Under the roof of a fume enclosure we need a carrier for the filter stack, through which the air rises. Positions are sideways from the centre, forward from the side walls' rear edge and down from the carrier's top face.

- It fits between side walls 764 mm apart, and is welded to the steel roof above.
- M6 knobs come through each side wall at 64 and 430 forward, and through a front strip (inner face at 454) at 0 and ±320, all 55.5 down.
- A back panel stands against it at 30 forward.
- The filter's foot is a rim of 701 × 372 mm, centred at 221. With a backup the stack is 27 kg.
- Inside that rim lies a loose mat, 654 × 320 × 4 mm, which must not shift. Above it are open cells at 67 × 68 mm pitch, ten by five.
- 220 m³/h must pass.
- Two lamp holders hang on M4 studs at ±322, 425 forward; their wire passes at (260, 426).

The knobs need upright faces on three sides and the stack needs a stiff floor. A pan gives both: 1.5 mm galvanised steel, laser-cut, with four flanges bent down 75 mm.

The filter's rim stands within 47 mm of a flange all round, so the flanges carry it as beams. Half of 265 N on the rear one gives 132 × 764 / 8 = 12,600 N mm, or 9 MPa. The front flange has a shallow notch, 560 mm long, along its lower edge and stays under 20 MPa. Seven 8.7 mm holes hold clinched M6 nuts for the knobs.

Air passes 72 slots of 92 × 18 mm, 0.114 m² in all, at about 0.5 m/s. The webs between them, 7 and 9 mm wide, support the mat.

Six tabs, cut and bent up from the same sheet, fence the mat in. They are 8 mm high, twice its thickness, and stand midway between the cross webs of the outer cells, so that they reach up into them freely.

The part in FreeCAD (millimetres):

```python
"""Ceiling. A pan inside the panels: the knobs screw into its flanges, and its grid carries the prefilter, between tabs that reach into the cassette's cells."""

import math
import FreeCAD as App
import Part
from FreeCAD import Vector

SIDES = (-1, 1)
STEEL = 1.5
CLINCH = {4: (5.4, 7.9, 2), 6: (8.7, 11, 4)}  # self-clinching nuts: shank, body, height
GROMMET_HOLE = 12
STUD_HOLE = 4
WIDTH = 780
PANEL = 8
INNER = WIDTH / 2 - PANEL
ROOF_Z = 833
CEILING_Z = ROOF_Z - STEEL
FRONT_Y, BACK_Y = -454, -30
KNOB_Z = 776
ROOF_KNOBS = [(-64, KNOB_Z), (-430, KNOB_Z)]
STRIP_KNOBS = (-320, 0, 320)
CEILING_DROP, LAMP_NOTCH = 75, 10
LAMP_Y = -425
LAMP_L = 560
LAMP_END = 30
LAMP_EAR = 27
LAMP_X = (LAMP_L + LAMP_END) / 2
LAMP_STUDS = [(s * (LAMP_X + LAMP_EAR), LAMP_Y) for s in SIDES]
GRID_SLOT, GRID_PITCH, GRID_COUNT = (92, 18), (101, 25), (6, 12)
PREFILTER, TAB_W, TAB_H, TAB_WINDOW = (654, 320), 20, 8, 26
LAMP_WAY = (260, -426)
COLUMN_Y = -221
CELL_PITCH = (67, 68)


def beside(points, t):
    """The polyline that runs t to the left of the given one."""
    normals = [Vector(a.z - b.z, 0, b.x - a.x).normalize() for a, b in zip(points, points[1:])]
    return [p + (a + b) * (t / (1 + a.dot(b))) for p, a, b in zip(points, normals[:1] + normals, normals + normals[-1:])]


def rounded(points, radius):
    """The edges of a polyline, with its square corners rounded."""
    edges, start = [], points[0]
    for a, b, c in zip(points, points[1:], points[2:]):
        u = (a - b).normalize() * radius
        v = (c - b).normalize() * radius
        middle = b + (u + v) * (1 - math.sqrt(0.5))
        edges.append(Part.LineSegment(start, b + u).toShape())
        edges.append(Part.Arc(b + u, middle, b + v).toShape())
        start = b + v
    edges.append(Part.LineSegment(start, points[-1]).toShape())
    return edges


def folded(points, t=STEEL):
    """The section of bent sheet that lies to the left of the points, in XZ; the bends are square and to the left."""
    points = [Vector(x, 0, z) for x, z in points]
    back = beside(points, t)
    edges = rounded(points, 2 * t)
    edges.append(Part.LineSegment(points[-1], back[-1]).toShape())
    edges += rounded(back[::-1], t)
    edges.append(Part.LineSegment(back[0], points[0]).toShape())
    return Part.Face(Part.Wire(edges))


def pan(length, width, end_depth, side_depth, t=STEEL):
    """A sheet under z = 0 with four flanges bent down, and relieved corners."""
    sheets = []
    for angle, span, run, depth in ((0, length, width, end_depth), (90, width, length, side_depth)):
        half = run / 2 - 2 * t - 1
        section = folded([(span / 2, -depth), (span / 2, 0), (-span / 2, 0), (-span / 2, -depth)], t)
        sheet = section.translated(Vector(0, -half, 0)).extrude(Vector(0, 2 * half, 0))
        sheets.append(sheet.rotated(Vector(0, 0, 0), Vector(0, 0, 1), angle))
    return sheets[0].fuse(sheets[1]).removeSplitter()


def plate(length, width, thickness, radius):
    box = Part.makeBox(length, width, thickness, Vector(-length / 2, -width / 2, 0))
    return box.makeFillet(radius, [e for e in box.Edges if e.BoundBox.ZLength > thickness / 2])


def slot(length, width, thickness):
    """A slot along x, centred on the origin."""
    x, r = (length - width) / 2, width / 2
    wire = Part.Wire([
        Part.LineSegment(Vector(-x, -r, 0), Vector(x, -r, 0)).toShape(),
        Part.Arc(Vector(x, -r, 0), Vector(x + r, 0, 0), Vector(x, r, 0)).toShape(),
        Part.LineSegment(Vector(x, r, 0), Vector(-x, r, 0)).toShape(),
        Part.Arc(Vector(-x, r, 0), Vector(-x - r, 0, 0), Vector(-x, -r, 0)).toShape(),
    ])
    return Part.Face(wire).extrude(Vector(0, 0, thickness))


def tab(height=TAB_H, width=TAB_W):
    """Bent square up out of a sheet under z = 0, from a window toward -x; the bend begins at x = 0."""
    corner = -2 * STEEL
    section = folded([(corner, height), (corner, -STEEL), (1, -STEEL)])
    return section.translated(Vector(0, -width / 2, 0)).extrude(Vector(0, width, 0))


def round_about(length, width, on_ends=(0,), on_sides=(0,)):
    """Places along the ends and sides of a rectangle, with x pointing out of it."""
    return [
        App.Placement(Vector(0, 0, 0), App.Rotation(Vector(0, 0, 1), 90 * k))
        * App.Placement(Vector((length, width)[k % 2] / 2, along, 0), App.Rotation())
        for k in range(4)
        for along in (on_ends, on_sides)[k % 2]
    ]


ceiling = pan(2 * INNER, BACK_Y - FRONT_Y, CEILING_DROP, CEILING_DROP)
ceiling = ceiling.translated(Vector(0, (FRONT_Y + BACK_Y) / 2, 0))

# Flanges
cuts = [
    Part.makeCylinder(CLINCH[6][0] / 2, 2 * INNER, Vector(-INNER, y, z - CEILING_Z), Vector(1, 0, 0))
    for y, z in ROOF_KNOBS
]
cuts += [
    Part.makeCylinder(CLINCH[6][0] / 2, STEEL, Vector(x, FRONT_Y, KNOB_Z - CEILING_Z), Vector(0, 1, 0))
    for x in STRIP_KNOBS
]
upright = App.Placement(Vector(0, FRONT_Y + STEEL, -CEILING_DROP), App.Rotation(Vector(1, 0, 0), 90))
cuts.append(plate(LAMP_L, 2 * LAMP_NOTCH, STEEL, 5).transformed(upright.toMatrix()))
ceiling = ceiling.cut(cuts)

# Grid and lamp
grid_slot = slot(*GRID_SLOT, STEEL)
cuts = []
for i in range(GRID_COUNT[0]):
    for j in range(GRID_COUNT[1]):
        x = (i - (GRID_COUNT[0] - 1) / 2) * GRID_PITCH[0]
        y = COLUMN_Y + (j - (GRID_COUNT[1] - 1) / 2) * GRID_PITCH[1]
        cuts.append(grid_slot.translated(Vector(x, y, -STEEL)))
cuts += [Part.makeCylinder(STUD_HOLE / 2, STEEL, Vector(x, y, -STEEL)) for x, y in LAMP_STUDS]
cuts.append(Part.makeCylinder(GROMMET_HOLE / 2, STEEL, Vector(*LAMP_WAY, -STEEL)))
ceiling = ceiling.cut(cuts)

# Tabs and their windows
column = App.Placement(Vector(0, COLUMN_Y, 0), App.Rotation())
places = [
    (column * place).toMatrix()
    for place in round_about(*(size + 4 * STEEL for size in PREFILTER), on_sides=[s * 2.5 * CELL_PITCH[0] for s in SIDES])
]
window = plate(TAB_WINDOW, TAB_WINDOW, STEEL, 0.5).translated(Vector(1 - TAB_WINDOW / 2, 0, -STEEL))
ceiling = ceiling.cut([window.transformed(place) for place in places])
ceiling = ceiling.fuse([tab().transformed(place) for place in places]).removeSplitter()

result = ceiling
Part.show(result)
```
